This closes a small gear case, locates the upper ends of its gears and clamps its motor, in household dust. With the output axis as x 0 and the case's rim as z 0 (mm), the case is 20.4 wide inside, round at the output end and square at x 58.9, with 2.3 tapping screws, heads 4.4 across, at (32.6,±14.2) and a slot 2.7 by 2.1 at (53,13.2) that points at the pin at x 10.2. A 4.0 hub turns at x 0 up to z 4.35 and bears at most 7 N; 1.5 pins end at z 7.75, the one at x 10.2 needing support, the one at x 20.2 held deep in the case, and their gears reach z 4.25 and 3.95. The motor lies from x 33.6 to 58.6, 20.1 wide, flats at z ±7.55, with bosses 6.15 in front and 10 behind, and two tags at x 56.1, y ±4, with a disc capacitor 4 across lying between them, to be wired from above; a cover limits height to z 9.5. 200,000 yearly.

Nylon 6, injection moulded with a 1.4 mm ceiling and 1.3 mm sides, stands up to a greased hub running directly in it, so no bush is needed. The hub has 0.15 mm of play and bears over about 2.1 mm between the chamfers: 7/(4 x 2.1) = 0.8 MPa.

The lid must not be located twice. A hole of 1.52 mm over the pin at x 10.2 fixes its position, and a 2 mm peg in the slot fixes only its angle. The other pin gets a hole of 1.9, because it already stands firmly in the case. Both holes are blind and shut the pins in.

The ceiling lies on the motor's flat and stops it turning. Half-round seats clear both of its bosses by 0.15 mm a side, because the case's own seats already hold the motor sideways, with 0.02 mm of play a side. The same 0.02 mm in the lid would be less than the peg's 0.05 mm in its slot, and the seats would locate the lid a second time. With the play at pin and peg, the lid can swing 0.06 mm at the rear boss; the motor's 0.02 makes that 0.08, which leaves 0.07 mm for the mouldings' tolerances. A window, 5.2 x 12 mm, lets the wires reach the tags and the capacitor stand up through it.

The top is at z 8.95, with its edge rounded to 1.2 mm under the cover.

The model, in build123d:

```python
"""Gear lid. The output axis is at x 0; the case's rim is at z 33.75 (MOTOR_Z) here, not at 0."""

import math
from build123d import *

DRAFT = 0.7
WALL = 1.4  # inner housings
CLEAR = 2.6
BOSS = 5
SEAT = 1.6
MOTOR_FLATS = 15.1
MOTOR_L = 25
MOTOR_BOSS = 6.15
REAR_BOSS = 10
DRIVE_SHAFT = (38, 9.4)
TAG_X = 4
TAG_Z = -22.5
STAGE_1 = (0.5, 8, 28)
STAGE_2 = (0.5, 10, 30)
STAGE_3 = (0.6, 10, 24)
SHIFT = 0.3
ADDENDUM = 0.9
SPUR_X = STAGE_3[0] * (STAGE_3[1] + STAGE_3[2]) / 2
CROWN_X = SPUR_X + STAGE_2[0] * (STAGE_2[1] + STAGE_2[2]) / 2
PIN_HOLE, PIN_CLEAR = 1.52, 1.9  # in the lid: the spur's pin locates it; the crown's, pressed in 4 diameters deep, stands clear
PIN_FLOOR = WALL / 2  # the pins are shut in between blind holes of case and lid
CLUSTER_PINION = 4.3
SPUR_FACE = 2.1
CROWN_DISC = 1.2
END_FLOAT = 0.3
SPUR_Z = 28.3
GEAR_TOP = 38
OUTPUT_HUB = 4
HUB_PLAY = 0.15


def crown_offset(stage):
    """From the pinion's axis to the crown's disc."""
    return stage[0] * (stage[1] / 2 + SHIFT + ADDENDUM + 0.3)


CASE_Z = 24.8
CASE_IN = 20.4
MOTOR_X, MOTOR_Z = CROWN_X + 4 + DRIVE_SHAFT[1], CASE_Z + WALL + MOTOR_FLATS / 2
SEAT_PLAY = 0.15  # round the motor's bosses: the case's closer seats hold them, and the lid's stand clear
CASE_END = MOTOR_X + MOTOR_L + END_FLOAT
CASE_CEILING = MOTOR_Z + MOTOR_FLATS / 2
CROWN_Z = MOTOR_Z + crown_offset(STAGE_1)
LID_SCREWS = [(MOTOR_X - 1, -14.2), (MOTOR_X - 1, 14.2)]
LID_PEG = (53, 13.2)
LID_PEG_D = 2
TAG_WINDOW = (MOTOR_X - TAG_Z - 0.4, 0)
UP = (Align.CENTER, Align.CENTER, Align.MIN)
CUT = Mode.SUBTRACT


def peg(spots, d, z0, z1, mode=Mode.ADD, taper=DRAFT):
    """Round bosses or holes, d across at z0 and narrowing toward z1."""
    radii = [d / 2, d / 2 - abs(z1 - z0) * math.tan(math.radians(taper))]
    with Locations(*[(x, y, min(z0, z1)) for x, y in spots]):
        if taper:
            return Cone(*(radii if z1 > z0 else radii[::-1]), abs(z1 - z0), align=UP, mode=mode)
        return Cylinder(d / 2, abs(z1 - z0), align=UP, mode=mode)


def rise(outline, z0, z1, mode=Mode.ADD, taper=DRAFT):
    """An outline set at z0, extruded to z1 and drafted so that it narrows on the way."""
    start = Plane((0, 0, z0), z_dir=(0, 0, z1 - z0))
    blocks = [Solid.extrude(Pos(0, 0, z0) * face, (0, 0, z1 - z0)) for face in outline.faces()]
    if taper:
        blocks = [block.draft(block.faces() - block.faces().filter_by(Plane.XY), start, taper) for block in blocks]
    return add(blocks, mode=mode)


def oblong(spots, w, l, r=0):
    with BuildSketch() as outline:
        with Locations(*spots):
            RectangleRounded(w, l, r) if r else Rectangle(w, l)
    return outline.sketch


def pad(spots, w, l, z0, z1, r=0, mode=Mode.ADD, taper=DRAFT):
    """Oblong pads or pockets, w by l at z0 and narrowing toward z1."""
    return rise(oblong(spots, w, l, r), z0, z1, mode, taper)


def lead_in(spots, d, z, way, size=0.3, mode=CUT):
    """Chamfers the mouths of holes that run from z up (way 1) or down (way -1)."""
    peg(spots, d + 2 * size, z, z + way * (size + 0.05), mode, 45)


def case_outline(grow):
    with BuildSketch() as outline:
        add(oblong([((CASE_END - CASE_IN / 2) / 2, 0)], CASE_END + CASE_IN / 2 + 2 * grow, CASE_IN + 2 * grow))
        fillet(outline.vertices().group_by(Axis.X)[0], CASE_IN / 2 - 1 + grow)
        fillet(outline.vertices().group_by(Axis.X)[-1], 0.5 + grow)
    return outline.sketch


def motor_seats(z0):
    """The bulkhead in front of the motor, and half-round seats for both of its bosses."""
    pad([(MOTOR_X - WALL / 2, 0)], WALL, CASE_IN + 1, z0, MOTOR_Z, taper=0.55)
    for x, d in ((MOTOR_X, MOTOR_BOSS), (CASE_END, REAR_BOSS)):
        with Locations((x, 0, MOTOR_Z)):
            Cylinder(d / 2 + SEAT_PLAY, 6, rotation=(0, 90, 0), mode=CUT)


def lid_lugs(z0, z1):
    pad([(x, y - math.copysign(1, y)) for x, y in LID_SCREWS], BOSS + 0.4, BOSS + 2.4, z0, z1, 2.4)
    pad([(LID_PEG[0], LID_PEG[1] - 1)], 4.9, 6.4, z0, z1, 1.9)


with BuildPart() as lid:
    rise(case_outline(WALL), MOTOR_Z, CASE_CEILING + WALL, taper=0.55)
    fillet(lid.edges().group_by(Axis.Z)[-1], 1.2)
    lid_lugs(MOTOR_Z, MOTOR_Z + SEAT)
    rise(case_outline(0.08), MOTOR_Z, CASE_CEILING, CUT, 0.55)
    motor_seats(CASE_CEILING)
    peg([LID_PEG], LID_PEG_D, MOTOR_Z, MOTOR_Z - 2.5, taper=3)
    peg(LID_SCREWS, CLEAR, MOTOR_Z, MOTOR_Z + SEAT, CUT, 0)
    bearings = ((0, OUTPUT_HUB + HUB_PLAY, SPUR_Z + CLUSTER_PINION + SPUR_FACE + 0.7), (SPUR_X, PIN_HOLE, GEAR_TOP + END_FLOAT), (CROWN_X, PIN_CLEAR, CROWN_Z + CROWN_DISC + 0.1))
    for x, d, low in bearings:
        peg([(x, 0)], d + 2.8, CASE_CEILING, low)
        peg([(x, 0)], d, low, CASE_CEILING + (WALL - PIN_FLOOR if x else 0), CUT, 0)
        lead_in([(x, 0)], d, low, 1)
    pad([TAG_WINDOW], 5.2, 2 * TAG_X + 4, CASE_CEILING, CASE_CEILING + WALL, 1, CUT, 0)

result = lid.part
```
